- Outer shell of a robot thumb's first phalanx: covers the mechanism from the back and keeps the joint pin from working out.
- Datum: root axis and the thumb's middle plane. "Back" is away from the gripping side, "along" is toward the tip.
- Metal core inside: 18 wide. It offers a bearing face 9.8 back, from 18.5 to 23.5 along, with an M2 thread through it in the middle plane, 21 along.
- Joint pin: 2.5 mm, 18 long, at 6.9 back and 35.3 along, ends flush with the core.
- Next phalanx: turns 70 degrees on the joint pin, toward the gripping side. Its sides begin 5.5 from the pin's axis.
- Thumb's base: its top edge runs from (3.3 back, 2.7 along) through (10.5, 7.2) to (22, 10), and its back ends at 20.6. The shell should continue that back without touching the edge.
- On each side a shaft head, 7.2 across, turns on the root axis and stands 10.6 from the middle plane.
- The phalanx swings 90 degrees away from the base.
- At most 22 wide. 300 a year. Removable for repair.

A thin curved shell is a moulding job. PC-ABS takes knocks, and a simple mould that opens in one direction is affordable even at 300 a year. The sleeve is therefore a channel, open at the front: it slips over the core from behind and comes out of the mould the same way, with 0.6 degrees of draft.

The side walls are 1.05 mm thick and the back 1.3 mm. Over the joint pin they lie about 0.1 mm from its ends, so the pin cannot creep out and needs no clip.

The back starts 19.6 mm from the root axis, 1 mm inside the base's back, and falls to about 14 mm near the joint. One M2 screw holds it. Its head sits in a deep cup whose 1.2 mm floor rests on the core's bearing face, so tightening it does not bend the shell. A round notch of 4.1 mm radius in each side wall clears the shaft head there.

The model, in CadQuery:

```python
"""Thumb sleeve."""

from math import acos, atan2, cos, degrees, dist, radians, sin, sqrt, tan
import cadquery as cq


def spot(centre, radius, angle):
    return (centre[0] + radius * cos(radians(angle)), centre[1] + radius * sin(radians(angle)))


def heading(start, end):
    return degrees(atan2(end[1] - start[1], end[0] - start[0]))


ORIGIN = (0, 0)
FIRST_LENGTH, FIRST_LEAN = 36, -11
MIDDLE = spot(ORIGIN, FIRST_LENGTH, 90 + FIRST_LEAN)
SLEEVE_X = 10.25
ROOT_EAR = 4
FIRST_FACE = -5.8
SEAM = ((3.3, 2.7), (10.5, 7.2))  # the first core rests on the base along this line when the digit is open
BRIDGE_BACK, BRIDGE_LOW, BRIDGE_HIGH = 9.8, 18.5, 23.5  # joins a core's cheeks, seats the springs and takes the sleeve's screw
SLEEVE_SIDE, SLEEVE_BACK, SLEEVE_BEVEL, SLEEVE_DRAFT = 1.05, 1.3, 2.1, 0.6
THUMB_FIRST_BACK = ((20.5, 1), (19.6, 10), (17.2, 19), (14.8, 27), (14.3, 32), (14.6, 35.5), (13.5, 39.8), (11.6, 42))


def arched(back, half, bevel, front, shift=0):
    """A body 2 x half wide behind the plane y = front, whose back follows a curve and is bevelled at both sides."""
    def section(x, drop):
        return (
            cq.Workplane("YZ", origin=(x, 0, 0))
            .spline([(y - shift - drop, z) for y, z in back])
            .lineTo(front, back[-1][1])
            .lineTo(front, back[0][1])
            .close()
            .val()
        )
    sections = [section(-half, bevel), section(bevel - half, 0), section(half - bevel, 0), section(half, bevel)]
    return cq.Workplane(obj=cq.Solid.makeLoft(sections, True))


CUP_FLOOR = 1.2


def first_sleeve_edge():
    """The outline of a first sleeve seen from the side; it runs on past the back, where the back's curve trims it."""
    notch, knuckle = ROOT_EAR + 0.1, 5.35
    foot, seam = (0, 1.4), (SEAM[1][0] - 0.2, SEAM[1][1] + 0.35)
    # the lower edge starts where it leaves the root's notch
    rise = heading(foot, seam)
    reach = sqrt(notch**2 - (foot[1] * cos(radians(rise))) ** 2) - foot[1] * sin(radians(rise))
    lip = spot(foot, reach, rise)
    # the knuckle's arc ends where the line to the brow touches it
    brow = (-4.3, 31)
    touch = (heading(MIDDLE, brow) - degrees(acos(knuckle / dist(MIDDLE, brow)))) % 360
    return (
        cq.Workplane("YZ", origin=(-12, 0, 0))
        .moveTo(*lip)
        .lineTo(*seam)
        .lineTo(24, 11)
        .lineTo(24, MIDDLE[1] + knuckle - 0.6)
        .lineTo(*spot(MIDDLE, knuckle, 88))
        .threePointArc(spot(MIDDLE, knuckle, (88 + touch) / 2), spot(MIDDLE, knuckle, touch))
        .lineTo(*brow)
        .lineTo(FIRST_FACE, 28)
        .lineTo(FIRST_FACE, notch + 0.2)
        .lineTo(0, notch)
        .threePointArc(spot(ORIGIN, notch, (90 + heading(ORIGIN, lip)) / 2), lip)
        .close()
        .extrude(24)
    )


def drafted(half):
    slope = tan(radians(SLEEVE_DRAFT))
    wide, narrow = half + 15 * slope, half - 25 * slope
    return (
        cq.Workplane("XY", origin=(0, 0, -5))
        .polyline([(wide, -15), (narrow, 25), (-narrow, 25), (-wide, -15)])
        .close()
        .extrude(55)
    )


def about_screw(*contour):
    height = (BRIDGE_LOW + BRIDGE_HIGH) / 2
    return cq.Workplane("XY", origin=(0, 0, height)).polyline(contour).close().revolve(360, (0, 0), (0, 1))


low, seat = BRIDGE_BACK, BRIDGE_BACK + CUP_FLOOR

# The sleeve filled solid, with its screw cup
filled = (
    arched(THUMB_FIRST_BACK, SLEEVE_X + 0.5, SLEEVE_BEVEL + 0.5, -12)
    .intersect(drafted(SLEEVE_X))
    .intersect(first_sleeve_edge())
    .cut(about_screw((0, low - 1), (1.15, low - 1), (1.15, seat), (2.15, seat), (2.4, seat + 14), (0, seat + 14)))
)

# The room inside it, with its boss
room = (
    arched(THUMB_FIRST_BACK, SLEEVE_X - 0.5, SLEEVE_BEVEL, -12, SLEEVE_BACK)
    .intersect(drafted(SLEEVE_X - SLEEVE_SIDE))
    .cut(about_screw((0, low), (3.2, low), (3.45, low + 14), (0, low + 14)))
)

result = filled.cut(room)
```
